The fixed core of a drone's outrunner motor: it holds the windings and both shaft bearings, and stands on the motor plate. Heights are from the plate's top.

- Plate: 5 mm thick, 44.3 mm central hole, four M6 screws from below on a 34 mm radius.
- Stator: 50 mm bore, 24 mm high, its lower face at 15 mm, bonded on.
- Bearings: two 17 x 35 x 10 mm, bonded in, at -4 to 6 mm and 29 to 39 mm.
- The rotor pulls upward with 550 N, which arrives through the lower bearing's rings.
- Reaction torque: 34 N m at peak.
- The coils reach down to 11 mm outside a 46 mm radius.
- Heat from the stator should pass into the plate.
- 1,600 a year, in spray and dust.

All but the screw holes shares one axis, so it is turned from a slug of 6061-T6, which also leads the stator's heat down to the plate.

- A 44 mm spigot centres it in the plate. The 84 mm flange is 9 mm thick and takes four tapped M6 holes; 34 N m is 250 N a screw.
- A 58 mm shoulder sets the stator's height. Above it a 49.96 mm post fills the bore; the bond there sees 34 N m / 25 mm / 3,770 mm² = 0.36 MPa.
- The bearing seats are 35.02 mm, open at opposite ends. Between them the bore narrows to 31 mm, and the lower bearing pushes up against that step. The lift thus goes into solid metal and not into glue.

Chamfers of 0.5 mm lead in bearings and stator. The flange's rim, at a 42 mm radius, stays inside the coils.

The model, in OpenSCAD:

```openscad
// Motor base. Its z = 0 lies 35 mm below the plate's top.

$fn = 192;
eps = 0.01;

PLATE_TOP = 35;
BEARING_6003 = [17, 35, 10, 22.8];
SEAT_PLAY = 0.02; // H7 seats; the rings are bonded, since warm aluminium would let go of a press fit
BASE_SPIGOT = [44, 30];
BASE_FLANGE = [84, 44];
BASE_SHOULDER = 58;
MOTOR_SCREWS = [for (a = [45, 135, 225, 315]) 34 * [cos(a), sin(a)]];
STATOR_BORE = 50;
STATOR_Z = 50;
STATOR_H = 24;
STATOR_TOP = STATOR_Z + STATOR_H;
MOTOR_BEARINGS = [BASE_SPIGOT[1] + 1, STATOR_TOP - BEARING_6003[2]];

function base_outside() =
    let (post = STATOR_BORE / 2 - 0.02)
    [
        [BASE_SPIGOT[0] / 2 - 0.5, BASE_SPIGOT[1]],
        [BASE_SPIGOT[0] / 2, BASE_SPIGOT[1] + 0.5],
        [BASE_SPIGOT[0] / 2, PLATE_TOP],
        [BASE_FLANGE[0] / 2, PLATE_TOP],
        [BASE_FLANGE[0] / 2, BASE_FLANGE[1]],
        [BASE_SHOULDER / 2, BASE_FLANGE[1]],
        [BASE_SHOULDER / 2, STATOR_Z],
        [post, STATOR_Z],
        [post, STATOR_TOP - 0.5],
        [post - 0.5, STATOR_TOP]
    ];

function base_inside() =
    let (
        r = (BEARING_6003[1] + SEAT_PLAY) / 2,
        low = MOTOR_BEARINGS[0] + BEARING_6003[2]
    )
    [
        [r + 0.5, STATOR_TOP],
        [r, STATOR_TOP - 0.5],
        [r, MOTOR_BEARINGS[1]],
        [r - 2, MOTOR_BEARINGS[1]],
        [r - 2, low],
        [r, low],
        [r, BASE_SPIGOT[1] + 0.5],
        [r + 0.5, BASE_SPIGOT[1]]
    ];

module base_holes() {
    for (p = MOTOR_SCREWS)
        translate([p[0], p[1], PLATE_TOP - eps])
            cylinder(d = 6, h = BASE_FLANGE[1] - PLATE_TOP + 2 * eps);
}

module base() {
    difference() {
        rotate_extrude()
            polygon(concat(base_outside(), base_inside()));
        base_holes();
    }
}

base();
```
